Design the pin by which a link lifts one side of a tilting furnace body.

- Datum: the mounting face on the body, z outward along the pin.
- Mounting: a 25 mm bore, 15 mm deep, with four M10 threads on a 76 mm circle at 45°.
- Link: a bronze bush, bore 25.00 mm, 35 mm long, centred at z = 120. The link must be kept from sliding off the end.
- Load: 3.3 kN across the pin at the bush, slow swinging through about 50°.
- Foundry dust and heat; greased weekly from a nipple with an M6 thread, which must stay clear of the link.
- 120 pins a year.

With the load at z = 120, bending decides the shape. A plain 25 mm pin would see 3.3 kN × 105 mm at the face of a 15 mm flange, about 226 MPa. I turn a stepped pin instead: a 100 mm flange, then a 49 mm neck up to z = 102, where the same moment gives 30 MPa. Only the last 36 mm is the journal, and its undercut shoulder sees about 44 MPa.

The journal is 24.94 mm, for 0.06 mm of play in the bush. C45 can be hardened, ground and hard chromed against dust. A spigot 8 mm long locates the pin, and four 11 mm holes take the screws.

Grease enters on the neck at z = 95, beside the link, and leaves in the middle of the journal. The passage between is the core hole of an M10 thread in the end. The screw of the retaining cap goes into that thread and plugs it. It may reach no more than 15 mm in, because the grease outlet begins 16 mm from the end: an M10 × 20 screw through a 6 mm cap reaches 14 mm.

CAD program (OpenSCAD, mm):

```openscad
// Lift pin.

$fn = 192;
eps = 0.01;

GREASE_THREAD = 6;
GREASE_WAY = 5;
GREASE_OUTLET = 4;
// DIN 509 E at the shoulder of each ground journal, and what it is under size
RELIEF = [2.5, 0.4, 0.6];  // width, depth, corner radius
JOURNAL_PLAY = 0.06;
ARM_X = 500;  // middle plane of the link, from the middle of the furnace
ROLLER_D = 50;
ARM_GAP = 36;
PIN_D = 25;
BODY_HALF = 365;
CHEEK_T = 15;
CHEEK_X = BODY_HALF + CHEEK_T;
FLANGE_D = 100;
FLANGE_T = 15;
FLANGE_PCD = 76;

CLEAR = 11;  // M10 clearance hole
END_THREAD = 10;
PITCH = 1.5;
LIFT_JOURNAL_X = [ARM_X - ARM_GAP / 2, ARM_X + ARM_GAP / 2];

journal = LIFT_JOURNAL_X;
diameter = PIN_D;
r = (diameter - JOURNAL_PLAY) / 2;
start = journal[0] - CHEEK_X;
end = journal[1] - CHEEK_X;
neck_r = ROLLER_D / 2 - 0.5;

// Inner fillet between a shoulder and the cylinder that rises from it
function fillet(corner, radius) =
    [for (a = [270:-7.5:180]) corner + radius * [1 + cos(a), 1 + sin(a)]];

// Corners (radius, z) of the undercut, from the shoulder to the journal
function relief(r, shoulder) =
    let (wide = RELIEF[0], deep = RELIEF[1], corner = RELIEF[2])
    concat(
        fillet([r - deep, shoulder], corner),
        [[r - deep, shoulder + wide - deep / tan(15)], [r, shoulder + wide]]
    );

// Hole down along -z from the face at z = 0
module drill(diameter, depth) {
    translate([0, 0, -depth])
        cylinder(d = diameter, h = depth + eps);
}

module body() {
    rotate_extrude()
        polygon(concat(
            [
                [0, -8],
                [PIN_D / 2 - 1, -8],
                [PIN_D / 2 - 0.02, -7],
                [PIN_D / 2 - 0.02, 0],
                [FLANGE_D / 2, 0],
                [FLANGE_D / 2, FLANGE_T - 1],
                [FLANGE_D / 2 - 1, FLANGE_T]
            ],
            fillet([neck_r, FLANGE_T], 3),
            [[neck_r, start]],
            relief(r, start),
            [[r, end - 1.5], [r - 1, end], [0, end]]
        ));
}

// On the neck of a flanged pin, beside its journal
module grease_inlet() {
    translate([0, neck_r, start - 7])
        rotate([-90, 0, 0]) {
            drill(GREASE_THREAD, 8);
            drill(GREASE_WAY, ROLLER_D / 2);
        }
}

module grease_outlet() {
    translate([0, -diameter / 2, (start + end) / 2])
        rotate([90, 0, 0])
            drill(GREASE_OUTLET, diameter / 2);
}

difference() {
    body();

    // flange holes, 2.7 kN on a screw at most, as the flange tips about its edge
    for (a = [45:90:315])
        rotate([0, 0, a])
            translate([FLANGE_PCD / 2, 0, FLANGE_T])
                drill(CLEAR, FLANGE_T + eps);

    translate([0, 0, end]) {
        drill(END_THREAD, 24);
        drill(END_THREAD - PITCH, end - start + 10);
    }

    grease_inlet();
    grease_outlet();
}
```
